- Carries a thin steel comb that comes down over four wire cores and sets them on a plug.
- Datum: a vertical post's side face, its rear face and its lower end.
- Fixing: M4 threads in the side face, 6 mm in front of the rear face, 15 and 33 mm above the end.
- The comb's seat is parallel to the side face but 11 mm past it, toward the post's far side. Its two M3 screws lie 6 and 13 mm behind the rear face, 13 mm below the end.
- Two 3 mm tubes run front to back, 7 mm past the side face, 4 and 24 mm below the end. A tube holder fills the space under the post as far as its rear face.
- The leg rides up and down 75 mm at 250 mm/s. The comb meets only the cores' own stiffness.
- 150 a year.

The comb's seat lies on the far side of the tubes' centre line, so something has to reach in between them. The tubes leave 17 mm of free height. I pass a 13 mm pad through, with 1.5 mm below the upper tube and 2.5 mm above the lower one.

The rest follows from that. A 12 x 14 mm leg lies against the post, 59 mm long, and turns rearward at its foot. The pad starts 2 mm behind the post's rear face, clear of the tube holder, and stands out 11 mm to the comb's seat.

I mill it in one piece from aluminium: the load is small, and a joint between leg and pad would only add error to the comb's place. The M4 heads are sunk 4.5 mm. The M3 threads are 7 mm deep in the pad. A 5 mm radius fills the inside corner of the L.

CAD program (CadQuery, mm):

```python
"""Comb leg. x runs rearward from the post's rear face, y from its side face toward the far side; z = 0 is the leg's underside, 20 mm below the post's lower end."""

import cadquery as cq


def pair(apart, middle=0):
    return middle - apart / 2, middle + apart / 2


PITCH = {3: 0.5}
TAP_DRILL = {3: 2.5}
CLEARANCE = {4: 4.5}
COUNTERBORE = {4: 8}
SINK = {4: 4.5}
DECK = 85
IRON_X = 62
CORE_Z = DECK + 51
SLIDE_Z = DECK + 170
SLIDE_SPAN = (-37, 41)
TOP_T = 10
TOP_Z = SLIDE_Z + SLIDE_SPAN[1]
POST_X = 30
POST_T = 12
ARM_T = 12
POST_Z = TOP_Z + TOP_T + ARM_T
LEG_RISE, LEG_T, LEG_H, LEG_FOOT, LEG_PAD = 5, 14, 59, (17, 15), 11
LEG_Z = CORE_Z + LEG_RISE
POST_LEG_SPOTS = [(-POST_T / 2, POST_Z - LEG_Z + z) for z in (-124, -142)]  # (x, z)
FINGER_SPOTS = [(12 - LEG_RISE, IRON_X - POST_X + x) for x in pair(7, -22.5)]  # (z, x)


foot_x, foot_h = LEG_FOOT
leg = (
    cq.Workplane("XZ")
    .moveTo(-POST_T, 0)
    .lineTo(foot_x, 0)
    .lineTo(foot_x, foot_h - 2)
    .tangentArcPoint((foot_x - 2, foot_h), relative=False)
    .lineTo(5, foot_h)
    .tangentArcPoint((0, foot_h + 5), relative=False)
    .lineTo(0, LEG_H)
    .lineTo(-POST_T, LEG_H)
    .close()
    .extrude(LEG_T)
)
pad = (
    cq.Workplane("XZ")
    .moveTo(2, 0)
    .rect(foot_x - 2, foot_h - 2, centered=False)
    .extrude(-LEG_PAD)
)
leg = leg.union(pad)

# Counterbored screw holes to the post
leg = (
    leg.copyWorkplane(cq.Workplane("XZ", origin=(0, -LEG_T, 0)))
    .pushPoints(POST_LEG_SPOTS)
    .cboreHole(CLEARANCE[4], COUNTERBORE[4], SINK[4], LEG_T)
)

# Blind tapped holes; the tap drill goes three pitches deeper.
leg = (
    leg.copyWorkplane(cq.Workplane("ZX", origin=(0, LEG_PAD, 0)))
    .pushPoints(FINGER_SPOTS)
    .hole(3, 7)
    .pushPoints(FINGER_SPOTS)
    .hole(TAP_DRILL[3], 7 + 3 * PITCH[3])
)

result = leg
```
